This part keeps pieces apart on the square shafts of a classroom robot, in two kinds of place.

1. On four wheel shafts it sits between a gear's hub and a wheel's hub, about 8 mm across, and turns with them. Without it the tyre would run 0.55 mm from the face of the next gear, and the shaft's play swings the tyre's edge by nearly as much.
2. On the arm's pinion shaft it fills a 5.0 mm gap between a turning pinion hub, 7 mm across, and a fixed acetal bearing block, twice.
3. The shaft is 3.175 mm square and 4.08 mm across its corners. Pupils slide the part on by hand.
4. The push along the shaft is about 11 N.
5. 120,000 a year, indoors and without oil.

The 5.0 mm gap at the pinion sets the length: 4.8 mm, which leaves 0.2 mm so the shaft turns freely. The same length at the wheel moves the tyre out to 5.35 mm from the gear, so one part serves both places.

It needs no drive from the shaft, so the bore is round, 4.4 mm narrowing to 4.3, and slips over the corners in any position. The outside is 8 mm, to cover the hub faces it bears on. At 11 N the pressure on them is well under 1 MPa.

Nylon, PA6, runs dry against the acetal block. The part is moulded in a two-plate tool with the bore on a core pin. The outside has 1° of draft and the bore half a degree.

The part in CadQuery (millimetres):

```python
"""Spacer."""

import cadquery as cq

ROUND_BORE = 4.3
SPACER_D, SPACER_L = 8, 4.8
DRAFT = 1

bore = cq.Workplane("XY").circle((ROUND_BORE + 0.1) / 2).extrude(SPACER_L, taper=DRAFT / 2)

result = cq.Workplane("XY").circle(SPACER_D / 2).extrude(SPACER_L, taper=DRAFT).cut(bore)
```
